We need the moving link of a robot leg's joint. The upper one carries the next joint's bracket; the lower one ends as the foot. Both are to be the same part, twelve a year.

Datum: the servo's axis, Z outward from the end of its gear tower.

- Plastic horn: barrel 7.2 mm, from Z = 0.5 to 4.2. One finger, its underside at Z = 2.7, 5.3 mm wide tapering to 4, reaching 11.5 mm, with a 1 mm hole at 8.74 for a 1.2 mm screw from behind.
- A fixed ring ends at Z = 0.5; keep 0.5 mm off it.
- Joining face 21 mm from the axis, square to the finger. The next bracket takes 2 mm dowels at Z = -1.5 and M2 screws at Z = -5.5, both 4 mm each side.
- Below the link, keep a 15 mm radius round the axis free for the servo.

Loads: 190 N mm of torque, the servo's stall at 6 V, and 700 N mm of tilt when a foot snags. The floor is dry.

An L-shape reaches over the servo and turns down to the joining face, so a slice of 30 x 20 x 3 aluminium angle is nearly the part already. It is milled from one side, and the flange is drilled in a jig because twelve must match.

- The inner face lies at Z = 1.0, 0.5 mm off the ring. With the 3 mm wall the outer face is at Z = 4.
- The horn's finger lies in a pocket 1.3 mm deep with 0.1 mm play a side. The pocket carries the torque, so the small screw only holds the horn in.
- The barrel is pressed into a 7.15 mm bore. The press is light, since a tighter one would close the horn's socket on the spline.
- The arm is 14 mm wide, with a round end 5.5 mm past the axis.
- The flange, 14 x 20 mm, doubles as the sole. Its dowel holes are 1.98 mm, so the dowels stay in the arm. It also has two more screw holes and a 5 mm hole in the middle of all four.

The part in build123d (millimetres):

```python
"""Arm. Upper and lower link alike; the lower one's flange is the sole. The outer face lies on z = 0 and z runs inward, toward the servo: z = 4 - Z of the brief."""

import math
from build123d import *

MODULE = 44
BRACKET_L = 23  # from the axis to the outer face of the bracket's flange
ARM_L = MODULE - BRACKET_L
ARM_W = 14
WALL = 3
FLANGE = 20
LEAD_IN = 0.3
PATTERN, FLANGE_BORE = 8, 5  # side of the square of holes in every flange; the hole in its middle, in the arms
ARM_PATTERN_Z = 13.5
M2_CLEAR = 2.2
DOWEL_TIGHT = 1.98
PAD_H = 2.3
ARM_Z = 10  # the arm's outer face, from the back of the servo's bracket, which lies 6 below the end of the gear tower
ARM_END = 5.5  # from the axis to the tip of its round end
SERVO_UP = 6.8
LUG_T = 2.5
TOWER_H = 4
SPLINE_H = 3
HORN_WEB = 1.2
HORN_ROOT_W, HORN_TIP_W, HORN_REACH, HORN_T = 5.3, 4, 11.5, 1.5
HORN_HOLES = [share * HORN_REACH for share in (0.48, 0.62, 0.76, 0.9)]
LUG_Z = -PAD_H - LUG_T  # the servo's heights, from the back of its bracket too
CASE_TOP = LUG_Z + SERVO_UP
TOWER_TOP = CASE_TOP + TOWER_H
SPLINE_TOP = TOWER_TOP + SPLINE_H
HORN_TOP = SPLINE_TOP + HORN_WEB
HORN_Z = HORN_TOP - HORN_T  # underside of the horn's arm
ARM_BORE, SEAT_PLAY, SEAT_DEPTH = 7.15, 0.1, ARM_Z - HORN_Z  # the horn's barrel, gauged to within 0.02, is pressed in until its arm lies in the pocket; the press is light, so that its socket still goes onto the spline by hand
LOCK_X = HORN_HOLES[2]
LOCK_CLEAR = 1.4
KNEE_Z = ARM_Z - ARM_PATTERN_Z + PATTERN  # the knee's middle plane, along the hip's axis
ARM_DOWEL_HOLES = [(side * PATTERN / 2, ARM_Z - KNEE_Z) for side in (-1, 1)]  # in the arm's flange, as (y, z)
ON = (Align.CENTER, Align.CENTER, Align.MIN)


def flange_holes(middle):
    """The square of four holes in a flange, as (y, z)."""
    return [(y, middle + z) for z in (-PATTERN / 2, PATTERN / 2) for y in (-PATTERN / 2, PATTERN / 2)]


def tapered(root_r, tip_r, length):
    """The outline of a lever with round ends, from the origin toward -x."""
    taper = math.degrees(math.asin((root_r - tip_r) / length))
    root, tip = (Vector(0, r).rotate(Axis.Z, taper) for r in (root_r, tip_r))
    corners = [(root.X, root.Y), (root_r, 0), (root.X, -root.Y), (tip.X - length, -tip.Y), (-length - tip_r, 0), (tip.X - length, tip.Y)][::-1]
    with BuildSketch() as outline:
        with BuildLine():
            ThreePointArc(*corners[:3])
            Line(*corners[2:4])
            ThreePointArc(*corners[3:])
            Line(corners[-1], corners[0])
        make_face()
    return outline.sketch


def horn_finger(play=0):
    """The outline of the horn's arm, toward -x."""
    return tapered(HORN_ROOT_W / 2 + play, HORN_TIP_W / 2 + play, HORN_REACH - HORN_TIP_W / 2)


def horn_seat():
    """What is cut from the arm: a bore for the horn's barrel, a pocket for its arm, which carries the torque, and a hole for its lock screw."""
    with BuildPart() as seat:
        extrude(horn_finger(SEAT_PLAY), amount=SEAT_DEPTH)
        extrude(horn_finger(SEAT_PLAY + LEAD_IN), amount=LEAD_IN, taper=45)
        Cylinder(ARM_BORE / 2, WALL, align=ON)
        Cone(ARM_BORE / 2 + LEAD_IN, ARM_BORE / 2, LEAD_IN, align=ON)
        with Locations((-LOCK_X, 0, 0)):
            Cylinder(LOCK_CLEAR / 2, WALL, align=ON)
    return seat.part


def dowel_hole(diameter):
    """A reamed hole through a wall, with its lead-in on z = 0."""
    with BuildPart() as hole:
        Cylinder(diameter / 2, WALL, align=ON)
        Cone(diameter / 2 + LEAD_IN, diameter / 2, LEAD_IN, align=ON)
    return hole.part


with BuildPart() as arm:
    with Locations((-ARM_L, 0, 0)):
        Box(ARM_L + ARM_END - ARM_W / 2, ARM_W, WALL, align=(Align.MIN, Align.CENTER, Align.MIN))
        Box(WALL, ARM_W, FLANGE, align=(Align.MIN, Align.CENTER, Align.MIN))
    with Locations((ARM_END - ARM_W / 2, 0, 0)):
        Cylinder(ARM_W / 2, WALL, align=ON)
    add(horn_seat(), mode=Mode.SUBTRACT)
    with BuildSketch(Plane.YZ.offset(-ARM_L)):
        with Locations(*flange_holes(ARM_PATTERN_Z)):
            Circle(M2_CLEAR / 2)
        with Locations((0, ARM_PATTERN_Z)):
            Circle(FLANGE_BORE / 2)
    extrude(amount=WALL, mode=Mode.SUBTRACT)
    with Locations(*[Plane.YZ.offset(-ARM_L) * Pos(hole) for hole in ARM_DOWEL_HOLES]):
        add(dowel_hole(DOWEL_TIGHT), mode=Mode.SUBTRACT)

result = arm.part
```
